An air gripper has to be joined to the round stem at the end of a robot's wrist. This part goes between them. Datum: the stem's end face, on its axis.

- Stem: diameter 28 mm at its end; four M5 threads, 9 mm deep, on an 18 mm circle at 45°; a 3 mm pin 11 mm off the axis, midway between two of the threads, standing 4 mm proud.
- Gripper: flat face of 60 × 40 mm, parallel to the stem's end and 10 mm from it, with four M4 studs on 48 × 30 mm. The studs stand out 16 mm. Its 60 mm length lies along the line from the axis to the pin, with its air ports in the end away from the pin.
- The gripper must sit flat, on the axis and always the same way round.
- Load: a fingertip that jams while the wrist bends at peak torque, 33 N m about either axis of that face. Harder crashes needn't be survived.
- Workshop air, some splashes.
- 300 a year.

The gripper covers the stem's screws, so the two joints have to be tightened from opposite sides: first the plate to the stem, then the gripper to the plate with nuts from behind.

I saw the plate from 6061-T6 flat bar, mill it from both sides, engrave one end and anodise it. It matches the gripper's face at 60 × 40 mm and is 12 mm thick. A 28 mm recess, 2 mm deep, centres it on the stem, and a reamed 3 mm hole takes the pin that sets its direction.

The four studs enter their holes just as well turned by 180°, with the air ports at the wrong end. So the word AIR, 5 mm high and 0.3 mm deep, is engraved in the plate's 40 × 12 mm end away from the pin's hole; the gripper's ports go to that end. The word shows the right way round but doesn't block the wrong one, so the fitter checks it before the nuts go on.

The M5 heads lie in 10 mm counterbores, 5.5 mm deep, so they end 0.5 mm below the gripper's face. That leaves 4.5 mm of metal under each head. The bending pulls 33/(2 × 0.0127) = 1.3 kN on each M5 and 33/(2 × 0.03) = 550 N on each stud, both modest. The studs pass 4.5 mm holes and leave 4 mm of thread behind the plate for dome nuts.

The part in build123d (millimetres):

```python
"""Gripper plate.

The stem's end face is at z = 34 and the gripper's face at z = 44, both square to the axis z; the pin is on +x.
"""

from math import acos, atan2, copysign, cos, hypot, pi, radians, sin
from typing import NamedTuple
from build123d import *

CLEARANCE = {3: 3.4, 4: 4.5, 5: 5.5, 6: 6.6, 8: 9, 10: 11, 16: 18}
STOCK = 3
LEAD_IN = 0.5


def facing(way, x=0, y=0, z=0):
    """The plane of a face through (x, y, z) that looks this way."""
    normal = [int(way[0] + "1") * (way[1] == k) for k in "XYZ"]
    return Plane((x, y, z), x_dir=(0, normal[0], 0) if way[1] == "X" else (1, 0, 0), z_dir=normal)


def up(z=0):
    return facing("+Z", z=z)


def down(z=0):
    return facing("-Z", z=z)


def ring(count, pcd, start=0):
    """Places on a bolt circle."""
    return on_circle(pcd, *(start + 360 * k / count for k in range(count)))


def on_circle(pcd, *angles):
    return [(pcd / 2 * cos(radians(a)), pcd / 2 * sin(radians(a))) for a in angles]


def corners(width, height, x=0, y=0):
    return [(x + i * width / 2, y + j * height / 2) for i, j in ((1, 1), (-1, 1), (-1, -1), (1, -1))]


def arcs_round(circles):
    """Start, middle and end of each arc of a band laid anticlockwise round circles (x, y, r); r < 0 is a hollow."""
    leaving = [atan2(v - y, u - x) - acos((r - s) / hypot(u - x, v - y))
               for (x, y, r), (u, v, s) in zip(circles, [*circles[1:], circles[0]])]
    arcs = []
    for k, (x, y, r) in enumerate(circles):
        sweep = (leaving[k] - leaving[k - 1]) % copysign(2 * pi, r)
        arcs.append([(x + r * cos(leaving[k] - t * sweep), y + r * sin(leaving[k] - t * sweep)) for t in (1, 0.5, 0)])
    return arcs


def outline(circles, plane=Plane.XY):
    """A sketch of tangent lines and arcs round these circles."""
    with BuildSketch(plane) as sketch:
        if len(circles) == 1:
            with Locations(circles[0][:2]):
                Circle(circles[0][2])
        else:
            arcs = arcs_round(circles)
            with BuildLine():
                for k, arc in enumerate(arcs):
                    Line(arcs[k - 1][2], arc[0])
                    ThreePointArc(*arc)
            make_face()
    return sketch.sketch


def polygon(points, plane=Plane.XY):
    """A sketch through (x, y); a third number chamfers that corner, or rounds it if negative."""
    with BuildSketch(plane) as sketch:
        with BuildLine():
            Polyline(*(p[:2] for p in points), close=True)
        make_face()
        for x, y, edge in (p for p in points if len(p) == 3):
            corner = sketch.vertices().sort_by_distance((x, y, 0))[0]
            chamfer(corner, edge) if edge > 0 else fillet(corner, -edge)
    return sketch.sketch


def turned(points, plane=Plane.XY, mode=Mode.ADD):
    """Revolves a half section (r, z) about the plane's normal."""
    revolve(polygon(points, Plane(plane.origin, plane.x_dir, -plane.y_dir)), Axis(plane.origin, plane.z_dir), mode=mode)


class Cut(NamedTuple):
    """One machined feature. Its plane lies on the finished face and looks out of the metal."""
    kind: str  # face, pocket, keyway, bore, seat (H7), spot, drill, ream or tap
    at: Plane
    d: float = 0
    depth: float = 0
    spots: list = ((0, 0),)
    rise: float = 0  # metal above the plane that goes too
    cored: float = 0  # the opening that is there already
    circles: list = ()
    pitch: float = 0
    through: bool = False
    lead: float = 0  # the chamfer at a seat's mouth


def pocket(at, circles, depth=0, rise=0):
    return Cut("pocket", at, depth=depth, circles=circles, rise=rise)


def seat(at, d, depth, cored=0, through=False, lead=LEAD_IN):
    return Cut("seat", at, d, depth, cored=cored, through=through, lead=lead)


def spot(at, d, spots=((0, 0),), rise=2 * STOCK):
    return Cut("spot", at, d, spots=spots, rise=rise)


def drilled(at, d, depth, spots=((0, 0),), through=True):
    return Cut("drill", at, d, depth, spots, through=through)


def reamed(at, d, depth, spots=((0, 0),), through=False):
    return Cut("ream", at, d, depth, spots, through=through)


def pilot_hole(cut):
    """Diameter and depth of what is drilled for a tap or reamer."""
    d, beyond = (cut.d - cut.pitch, 3 * cut.pitch) if cut.kind == "tap" else (cut.d - 0.2, 1)
    return round(d + 0.001, 1), cut.depth + (0 if cut.through else beyond)


def machine(cuts):
    """Takes these features out of the part that is being built."""
    for cut in cuts:
        r = cut.d / 2
        with BuildPart(mode=Mode.PRIVATE) as tool:
            if cut.circles:
                extrude(outline(cut.circles, up(-cut.depth)), cut.depth + cut.rise)
            elif cut.kind == "seat":
                turned([(0, -cut.depth), (r, -cut.depth), (r, -cut.lead), (r + cut.lead, 0), (0, 0)])
            elif cut.kind in ("tap", "ream") and not cut.through:
                d, depth = pilot_hole(cut)
                turned([(0, -depth), (d / 2, -depth), (d / 2, -cut.depth), (r, -cut.depth), (r, 0), (0, 0)])
            else:
                turned([(0, -cut.depth), (r, -cut.depth), (r, cut.rise), (0, cut.rise)])
        add([tool.part.moved(cut.at.location * Pos(*place)) for place in cut.spots], mode=Mode.SUBTRACT)


HAND_DOWEL = (3, 8)
COLLAR_D = 28
STEM_TOP = 34
STEM_SCREWS, STEM_DOWEL = ring(4, 18, 45), [(11, 0)]
GRIPPER_W = 60
GRIPPER_T = 40
GRIPPER_Z = 44
GRIPPER_SCREWS = corners(48, 30)
GRIPPER_PLATE_Z, STEM_SCREW_Z = STEM_TOP - 2, GRIPPER_Z - 5.5
# The word AIR, 5 high, marks the end where the gripper's air ports go. Each stroke of the cutter runs from (x, y) to (u, v)
MARK_FACE, MARK_R, MARK_DEPTH = facing("-X", -GRIPPER_W / 2, z=(GRIPPER_PLATE_Z + GRIPPER_Z) / 2), 0.3, 0.3
MARK_STROKES = [
    (-4.1, -2.2, -2.5, 2.2), (-2.4, 2, -0.9, -2.2), (-3.5, -0.8, -1.5, -0.8),  # A
    (0.5, -2.2, 0.5, 2.2),  # I
    (1.9, -2.2, 1.9, 2.2), (2, 2.1, 3.9, 2.1), (4, 2, 4, 0.1), (3.9, 0, 2, 0), (3, -0.1, 4, -2.2)]  # R
GRIPPER_PLATE_CUTS = [
    seat(down(GRIPPER_PLATE_Z), COLLAR_D, 2), reamed(up(GRIPPER_Z), HAND_DOWEL[0], GRIPPER_Z - STEM_TOP, STEM_DOWEL, True),
    spot(up(STEM_SCREW_Z), 10, STEM_SCREWS, GRIPPER_Z - STEM_SCREW_Z), drilled(up(STEM_SCREW_Z), CLEARANCE[5], 5, STEM_SCREWS),
    drilled(up(GRIPPER_Z), CLEARANCE[4], GRIPPER_Z - GRIPPER_PLATE_Z, GRIPPER_SCREWS),
    *(pocket(MARK_FACE, [(x, y, MARK_R), (u, v, MARK_R)], MARK_DEPTH) for x, y, u, v in MARK_STROKES)]

with BuildPart() as part:
    with BuildSketch(up(GRIPPER_PLATE_Z)):
        Rectangle(GRIPPER_W, GRIPPER_T)
    extrude(amount=GRIPPER_Z - GRIPPER_PLATE_Z)
    machine(GRIPPER_PLATE_CUTS)

result = part.part
```
